Operators of a scanning cell type while standing, at a tray on a swing arm.

The tray has to:
- carry a keyboard of 490 x 190 mm with a mouse beside it;
- rest on a steel toe 100 mm wide, which runs under its middle from the rear edge to 6 mm short of the front, and on two cross ribs 25 and 170 mm from the rear edge, reaching 350 mm to each side. All are welded to it;
- take 250 N leaned on the middle of the front edge;
- hold a hand grip in front, 195 mm wide, with two M4 threads 140 mm apart, 15 mm below the surface;
- leave the rear edge flat, since a column rises there;
- have no sharp edge, and be light, because a gas spring lifts it.

50 a year. The deburring drum takes 300 mm at most.

Toe and ribs do the carrying, so the tray itself can be thin: 1.5 mm DC01 sheet, laser cut and folded on three edges.

It is 712 mm wide and 276 mm deep. With the keyboard 49 mm from the left edge, this leaves some 170 mm beside it for the mouse. The front edge turns down 24 mm, which gives the grip a face to bolt to, with two 4.5 mm holes 15 mm below the surface, and stiffens the edge that people lean on. The toe ends close behind it and takes the 250 N. The sides turn down only 12 mm, to hide the cut edge and stiffen it. The rear stays flat for the column.

The flanges stop short of each other at the front corners, so they fold without touching and need no corner weld. At this size the tray doesn't fit the drum, and its edges are broken 0.3 mm by hand before it is welded and coated.

Broken edges alone would still leave sharp points: the six free corners of the flanges, two on the front lip and two on each side, would be square. Hands and forearms meet them, so each is rounded to 5 mm in the laser cut.

The model, in build123d:

```python
"""Keyboard tray. It lies on its face, with the surface at z = 0, the front lip at +y and the rear edge at y = -138."""

from types import SimpleNamespace as Sizes
from build123d import *

SKIN = 1.5
OPEN_CORNER = 2 * SKIN + 0.5  # a flange ends so far from the outside of the next
EDGE_BREAK = 0.3
TRAY_W = 712
TRAY_D = 276
TRAY_LIP = 24
CORNER_R = 5  # of the flanges' six free corners, which hands and forearms meet
Y = Vector(0, 1, 0)
Z = Vector(0, 0, 1)
CLEAR = {3: 3.4, 4: 4.5, 5: 5.5, 6: 6.6, 8: 9, 10: 11}


def outline(points, plane=Plane.XY):
    """A closed sketch; a third number rounds that corner."""
    if sum(a[0] * b[1] - b[0] * a[1] for a, b in zip(points, points[1:] + points[:1])) < 0:
        points = points[::-1]
    with BuildSketch(plane) as sketch:
        Polygon(*[p[:2] for p in points], align=None)
        for x, y, r in (p for p in points if len(p) > 2):
            fillet(sketch.vertices().sort_by_distance((x, y, 0))[0], r)
    return sketch.sketch


def bent(line, t, r, plane=Plane.XY):
    """The section of sheet of thickness t, bent along this middle line with the inner radius r."""
    line = [Vector(*p) for p in line]
    legs = [(b - a).normalized() for a, b in zip(line, line[1:])]
    sides = []
    for side in (1, -1):
        sides.append([])
        for p, a, b in zip(line, legs[:1] + legs, legs + legs[-1:]):
            q, turn = p + Z.cross(a + b) * (side * t / 2 / (1 + a.dot(b))), a.cross(b).Z
            sides[-1].append((q.X, q.Y) if abs(turn) < 1e-6 else (q.X, q.Y, r if turn * side > 0 else r + t))
    return outline(sides[0] + sides[1][::-1], plane)


def hole(at, along, d, depth, blind=False, **more):
    """more: sink (countersink's diameter), well (counterbore's diameter and depth), reamed."""
    return Sizes(**{"at": Vector(at), "along": Vector(along), "d": d, "depth": depth, "blind": blind, "tap": 0, "pitch": 0, "sink": 0, "well": None, "reamed": False, **more})


def drill(holes):
    """Cuts the holes from the part that is being built."""
    cutters = []
    for h in holes:
        r = h.d / 2
        if h.tap:
            mouth = [(h.tap / 2, -1), (h.tap / 2, h.tap_depth)] + [(r, h.tap_depth)] * h.blind
        elif h.sink:
            mouth = [(h.sink / 2, -1), (h.sink / 2, 0), (r, h.sink / 2 - r)]
        elif h.well:
            mouth = [(h.well[0] / 2, -1), (h.well[0] / 2, h.well[1]), (r, h.well[1])]
        else:
            mouth = [(r, -1)]
        foot = [(r, h.depth), (0, h.depth + 0.6 * r)] if h.blind else [(0, h.depth)] if h.tap else [(r, h.depth), (0, h.depth)]
        section = Face(Wire.make_polygon([(a, 0, b) for a, b in [(0, -1)] + mouth + foot]))
        cutters.append(Plane(h.at, z_dir=h.along) * Solid.revolve(section, 360, Axis.Z))
    add(cutters, mode=Mode.SUBTRACT)


def break_edges(sheet, t, size):
    """Chamfers the sheet that is being built along both sides of its cut faces, which are those no wider than it is thick. Size 0 leaves it as cut."""
    if size:
        cut = [edge for face in sheet.faces() if 2 * face.area < t * sum(edge.length for edge in face.edges()) for edge in face.edges()]
        chamfer([edge for edge in cut if cut.count(edge) == 1], size)


def pan_section(width, deep, plane):
    x = (width - SKIN) / 2
    return bent([(-x, deep), (-x, SKIN / 2), (x, SKIN / 2), (x, deep)], SKIN, SKIN, plane)


def tray_holes():
    return [hole((x * 70, TRAY_D / 2, 15), -Y, CLEAR[4], SKIN) for x in (-1, 1)]


edge = EDGE_BREAK

with BuildPart() as part:
    extrude(pan_section(TRAY_W, TRAY_LIP / 2, Plane.XZ.offset(TRAY_D / 2)), OPEN_CORNER - TRAY_D)
    extrude(bent([(0, SKIN / 2), (TRAY_D / 2 - SKIN / 2, SKIN / 2), (TRAY_D / 2 - SKIN / 2, TRAY_LIP)], SKIN, SKIN, Plane.YZ), TRAY_W / 2 - OPEN_CORNER, both=True)
    fillet(part.edges().filter_by(lambda e: e.length < 2 * SKIN and e.center().Z > TRAY_LIP / 2 - 1), CORNER_R)  # the short edges at the flanges' free ends
    break_edges(part, SKIN, edge)
    drill(tray_holes())

result = part.part
```
